A satellite receiver with a compass must stand clear of the motor leads in a drone's arm. Its support rises from a nylon joint on that arm. Heights are from the joint's top face.

- Below the face: a 3 mm nylon wall with a 6.1 mm hole, then the arm's aluminium tube, with an M4 thread through its 4.6 mm wall on the same axis and free room behind it.
- A 2 mm dowel stands 3 mm out of the face, 5.7 mm from that axis.
- The receiver weighs 35 g. Its neck has an 11.1 mm bore, 7 mm deep, with a 3.1 mm cross hole at half depth. At the right heading this hole runs square to the line from the axis to the dowel.
- The receiver's underside must be 55 to 80 mm up.
- The compass's heading must not shift, and the support must not be magnetic.
- The nylon must not carry the clamping force.
- Rain and vibration; 4,000 a year.

A slim round post that must be non-magnetic is a turned part, so I take 6061 bar and anodise it. It is 62 mm high and 11 mm in diameter, which fits the receiver's neck.

Below the foot a 6 mm spigot, 3 mm long, passes through the nylon and stands on the tube. The clamping force goes from metal to metal, and the nylon can't creep.

One M4 x 40 screw inside the post holds it. A 7.5 mm well from the top lets the head down to a seat at 32 mm; below that the bore is 4.3 mm. The screw reaches 40 - 32 - 3 = 5 mm into the tube, through all 4.6 mm of its thread.

The foot is 16 mm across, so that the dowel's hole fits in it and fixes the angle. An M3 cross thread at 58.5 mm meets the hole in the receiver's neck and fixes the heading. Both screws must be A4 stainless steel: plain steel ones would put a magnetic support right under the compass.

The part in FreeCAD (millimetres):

```python
"""Mast."""

import FreeCAD as App
import Part
from FreeCAD import Vector

LEAD_IN = 0.6  # chamfer round the top, which enters the receiver's neck
SOCKET_WALL = 3
SHOULDER = 6
MAST_D, MAST_L, MAST_FOOT = 11, 62, (16, 5)
MAST_BORE, MAST_WELL, MAST_SEAT, MAST_DOWEL, DOWEL, DOWEL_HOLE = 4.3, 7.5, 32, 5.7, (2, 6), 2.05  # a screw inside holds the mast, and a dowel clocks it
PUCK_NECK = (16, 7)
PUCK_SCREW_Z = MAST_L - PUCK_NECK[1] / 2


def turned(points):
    """A solid of revolution from (radius, station) points."""
    corners = [Vector(r, 0, z) for r, z in points]
    section = Part.Face(Part.makePolygon(corners + corners[:1]))
    return section.revolve(Vector(0, 0, 0), Vector(0, 0, 1), 360)


def mast_profile():
    """(radius, height) from the spigot that stands on the arm's tube to the top."""
    (foot_d, foot_h), r = MAST_FOOT, MAST_D / 2
    return [(SHOULDER / 2 - 0.3, -SOCKET_WALL), (SHOULDER / 2, 0.3 - SOCKET_WALL), (SHOULDER / 2, 0), (foot_d / 2, 0), (foot_d / 2, foot_h - 2), (r, foot_h),
            (r, MAST_L - LEAD_IN), (r - LEAD_IN, MAST_L)]


mast = turned([(MAST_BORE / 2, -SOCKET_WALL), *mast_profile(), (MAST_WELL / 2, MAST_L), (MAST_WELL / 2, MAST_SEAT), (MAST_BORE / 2, MAST_SEAT)])
dowel_hole = Part.makeCylinder(DOWEL_HOLE / 2, DOWEL[1] - SOCKET_WALL + 0.2, Vector(MAST_DOWEL, 0, 0))
mast = mast.cut(dowel_hole)
screw_hole = Part.makeCylinder(1.5, 2 * MAST_D, Vector(0, -MAST_D, PUCK_SCREW_Z), Vector(0, 1, 0))  # tapped M3
mast = mast.cut(screw_hole)

result = mast
Part.show(result)
```
